A 50 mm fan cools the closed base of a medical robot arm and must draw only fresh air, not the warm air round it. Its filter, 50 mm square, has a flat outer face 103 mm from the base's vertical axis; the fan's M3 screws pass through the filter on a 40 mm square. The base's round wall has an inside radius of 121 mm, and its 14 inlet slots, each 3.5 mm wide and 19 mm high, fill a field 46 mm wide and 41 mm high, centred on the fan. The wall is taken off for service while the fan stays in place. Make 100 a year of the piece that joins filter and wall.

The piece has to bridge a flat filter and a round wall, and the wall must come away freely. I make it a square box, 50 mm inside with 2 mm walls, so it surrounds the whole 46 x 41 mm slot field.

Its open end is cut to a radius of 120.4 mm about the base's axis. That leaves an even 0.6 mm to the wall, so the hard rim doesn't rub when the wall is opened. Left open, this gap would run some 200 mm round the rim and open 120 mm² to the warm base, against 930 mm² of slots: about a tenth of the fan's air would be warm, where the need is for only fresh air. So the whole rim gets a strip of soft self-adhesive foam, 2 mm wide and 1.5 mm thick. It is 0.9 mm thicker than the gap, so the wall presses it down to 0.6 mm and shuts the gap all round. A closed wall slid along the foam could peel it off. I therefore ask the wall's designer to have it go on and come off with its seam open by at least 6 mm (2π x 0.9 mm), and be screwed shut only in place. The box is 17.4 mm deep in the middle and 14.3 mm at its sides.

A 2 mm floor lies on the filter. It has a 46 mm air hole and four 3.4 mm holes, so the fan's own screws clamp duct and filter together. Black PA12 printed from powder gives the curved end without a mould, which 100 pieces a year would not repay.

The part in OpenSCAD (millimetres):

```openscad
// Air duct. Its floor lies on the filter, z = 0, and its open end stops 0.6 short of the base's round wall, round the inlet slots

$fn = 96;
eps = 0.01;

CLEAR_3 = 3.4;
DRUM_WALL = 3;
BAND = 248;
DRUM_PLAY = 0.6;  // between the duct and the round wall; a foam strip on the rim, 1.5 thick when free, fills it
TRAY_REACH = 100;
FAN_SQUARE = 50;
FAN_SCREWS = 40;

LIP_RADIUS = BAND / 2 - DRUM_WALL - DRUM_PLAY;  // of the duct's curved end, about the base's axis

FILTER = 3;
DUCT_WALL = 2;

inside = FAN_SQUARE;
axis = -TRAY_REACH - FILTER;
height = BAND / 2 + axis;

module rounded_square(size, r) {
    offset(r = r) square(size - 2 * r, center = true);
}

module drill(d) {
    translate([0, 0, -eps]) cylinder(d = d, h = DUCT_WALL + 2 * eps);
}

module duct() {
    difference() {
        intersection() {
            linear_extrude(height) rounded_square(inside + 2 * DUCT_WALL, 4);
            translate([0, 0, axis])
                rotate([90, 0, 0])
                    cylinder(r = LIP_RADIUS, h = 2 * inside, center = true, $fn = 720);
        }
        translate([0, 0, DUCT_WALL])
            linear_extrude(height) rounded_square(inside, 2);
        drill(inside - 4);
        for (x = [-1, 1], y = [-1, 1])
            translate([x * FAN_SCREWS / 2, y * FAN_SCREWS / 2, 0]) drill(CLEAR_3);
    }
}

duct();
```
